A hardened 2 mm pin, ground to h5, stands in a moulded deck of glass-filled nylon and carries two gears of a servo; this piece anchors its foot and takes 147 N of side load there at stall, while a cover holds the pin's upper end. The deck offers a boss 6.2 mm across and 2.6 deep, and the lower gear rests on the piece with a 3.7 mm hub, turning at up to 3,500 rpm in grease, while the gear's 15.7 mm wheel has to stay 0.15 above the deck. The yearly need is 50,000.

Pressed straight into nylon, the pin would bear on 2 mm of width. A brass bush 4 across doubles that: 147 / (4 x 1.85) = 20 MPa on the plastic in place of 40. It also leaves 1.1 of nylon round it in the boss.

The bush is 2 long. With 1.85 of that in the deck it stands 0.15 proud, and its upper end is the thrust face that keeps the wheel off the plastic.

The bore is 1.98, sized with a round broach, so the pin is held by a press of about 0.02 in metal, which does not creep as nylon would. A 0.15 chamfer at the upper mouth starts the pin, and 0.2 chamfers outside start the bush in its seat. It is turned from rod and knurled outside to hold in the deck.

The part in CadQuery (millimetres):

```python
"""Deck bush."""

import cadquery as cq

PIN_SEAT = 1.98
BUSH_D = 4
BUSH_L = 2
BUSH_EDGE = 0.2
BUSH_MOUTH = 0.15

result = (
    cq.Workplane("XY")
    .circle(BUSH_D / 2)
    .circle(PIN_SEAT / 2)
    .extrude(BUSH_L)
    .faces("|Z")
    .edges(cq.selectors.RadiusNthSelector(-1))
    .chamfer(BUSH_EDGE)
    .faces(">Z")
    .edges(cq.selectors.RadiusNthSelector(0))
    .chamfer(BUSH_MOUTH)
)
```
